- Evens out the lamp light behind a receiver's tuning scale.
- It lies between a steel plate and a 0.5 mm pierced scale plate, 384 × 49 mm. Datum: that plate's middle, as (across, up).
- Left-hand screws, 2.9 mm: (−186, ±17). Right-hand screws at (186, ±17) pass through rings 4 mm across and 1.8 mm long, which hold their heads off the steel.
- Two meters show through windows of 35 × 20.5 mm at (−144, −3) and (−101, −3).
- 3 mm lamps poke through at (141.5, 5), (161.5, 5), (141.5, −2.5), (161.5, −2.5) and (161.5, −10).
- Everywhere else the light must pass through it.
- Fitted at 20 °C, it may warm to 60 °C.
- 20,000 a year.

Opal polycarbonate scatters the light and stands the warmth, and a 1 mm sheet can be blanked with all its holes in a press. With the 0.5 mm scale plate it makes 1.5 mm under rings of 1.8 mm, so the screws never clamp the right-hand end.

That end has to move. Over the 372 mm between screws, polycarbonate grows 372 × 65 × 10⁻⁶ × 40 = 1 mm. The left-hand holes are 3.4 mm and locate the sheet. The right-hand ones are slots of 6.2 × 4.2 mm, which give the 4 mm rings 1.1 mm either way along the sheet and 0.1 mm across it.

The outline and meter windows follow the scale plate, and the lamps get slots of 5.6 × 3.6 mm along the sheet. Round 3.6 mm holes would leave 0.3 mm of play all round, while the sheet grows about 0.9 mm at the lamps. Even if the steel warms as much and grows 0.2 mm, such holes would run about 0.4 mm into the lamps. The slots give the lamps 1.3 mm either way. The area behind the scale stays whole.

The model, in OpenSCAD:

```openscad
// Diffuser.

$fn = 96;

DIAL = [384, 49];
DIFFUSER_T = 1;
DIAL_FIXED = [for (z = [-17, 17]) [-186, z]];  // screws
DIAL_FREE = [for (z = [-17, 17]) [186, z]];
DIAL_SLOT = [6.2, 4.2];
METERS = [[-144, -3], [-101, -3]];
METER_WINDOW = [35, 20.5];
INDICATORS = [[141.5, 5], [161.5, 5], [141.5, -2.5], [161.5, -2.5], [161.5, -10]];
INDICATOR_SLOT = [5.6, 3.6];  // lets the sheet grow past the lamps
CLEAR = 3.4;

module rounded_rect(size, r) {
    offset(r = r)
        square([size[0] - 2 * r, size[1] - 2 * r], center = true);
}

// size is overall length and width
module slot(size) {
    hull()
        for (side = [-1, 1])
            translate([side * (size[0] - size[1]) / 2, 0])
                circle(d = size[1]);
}

module windows() {
    for (p = METERS)
        translate(p)
            rounded_rect(METER_WINDOW, 0.5);
}

module diffuser() {
    linear_extrude(height = DIFFUSER_T)
        difference() {
            rounded_rect(DIAL, 2);
            windows();
            for (p = DIAL_FIXED)
                translate(p)
                    circle(d = CLEAR);
            for (p = DIAL_FREE)
                translate(p)
                    slot(DIAL_SLOT);
            for (p = INDICATORS)
                translate(p)
                    slot(INDICATOR_SLOT);
        }
}

diffuser();
```
